- Seals the removable rear plate of a robot's elbow against hosing (IP65). The plate comes off whenever the belt behind it is changed.
- Datum: centre of the upper opening; x across, y down.
- Plate: 4 mm thick and T-shaped. A 124 mm square on the datum, with a tail 84 mm wide down to y = 143; corners rounded 7 mm.
- Housing opening: a 98 mm square on the datum, running into a slot 66 mm wide down to y = 113.
- Screws: six M5 at (±54.5, ±54.5) and (±34.5, 134).
- Both faces are flat, one machined and one painted.
- Gap left for the seal when tightened: 1 mm. Neither face has a foot or step that keeps it.
- 200 a year.

Six screws round a long T cannot press a hard gasket evenly, so the seal is soft closed-cell foam that takes no water. It starts 1.5 mm thick and is squeezed by a third to fill the 1 mm gap.

The outside follows the plate, so the fitter can line it up by eye. The inside follows the housing's opening, which gives the widest land there is: 13 mm beside the square, 9 mm beside the tail and 30 mm at its foot. No foam hangs into the opening where the belt and cables are.

Each screw passes through a plain M5 washer, 10 mm across and 1 mm thick, that lies in a 10.5 mm hole in the foam. The washers hold the gasket in place.

The plate bears on these washers, and they stop it at 1 mm. Holes of 5.5 mm, which only clear the screws, leave no room for a stop: screws pulled up tight then crush the foam flat beside them and bow the plate. The larger holes still leave over 5 mm of foam between each hole and the opening, and over 2 mm outside it. A spot of glue holds each washer to the housing, so that none drops among the belt when the plate comes off.

It is cut by laser from sheet. A moulded cord would need a groove in the housing and a tool of its own.

The model, in build123d:

```python
"""Rear gasket."""

from build123d import *

ELBOW_RISE = 155  # from the elbow joint's axis up to the datum
FOAM = 1.5
WASHER_HOLE = 10.5  # takes a plain M5 washer, 10 across and 1 thick, that stops the plate
UP = (Align.CENTER, Align.CENTER, Align.MIN)
CENTRE = [(0, 0)]


def corners(u, v, at=(0, 0)):
    return [(at[0] + a * u, at[1] + b * v) for a, b in ((1, 1), (-1, 1), (-1, -1), (1, -1))]


def flipped(spots):
    """The same spots, seen from the other side."""
    return [(u, -v) for u, v in spots]


def rod(d, z0, z1, spots=CENTRE, mode=Mode.ADD):
    with Locations(*[(u, v, min(z0, z1)) for u, v in spots]):
        Cylinder(d / 2, abs(z1 - z0), align=UP, mode=mode)


NECK_FOOT = 10
NECK_ROOM = 33
NECK_FLOOR = 42
REAR_SCREWS = [*corners(54.5, 54.5), (-34.5, 21 - ELBOW_RISE), (34.5, 21 - ELBOW_RISE)]  # across, and up from the datum
REAR_HALF = 62
REAR_TAIL = 42


def rear_outline():
    """A T that hangs toward +y."""
    foot = ELBOW_RISE - NECK_FOOT - 2
    with BuildSketch() as outline:
        Rectangle(2 * REAR_HALF, 2 * REAR_HALF)
        Rectangle(2 * REAR_TAIL, foot, align=(Align.CENTER, Align.MIN))
        fillet(outline.vertices(), 7)
    return outline.sketch


with BuildPart() as gasket:
    extrude(rear_outline(), amount=FOAM)
    with BuildSketch():
        RectangleRounded(98, 98, 8)
        RectangleRounded(2 * NECK_ROOM, ELBOW_RISE - NECK_FLOOR, 5, align=(Align.CENTER, Align.MIN))
    extrude(amount=FOAM, mode=Mode.SUBTRACT)
    rod(WASHER_HOLE, 0, FOAM, flipped(REAR_SCREWS), Mode.SUBTRACT)

result = gasket.part
```
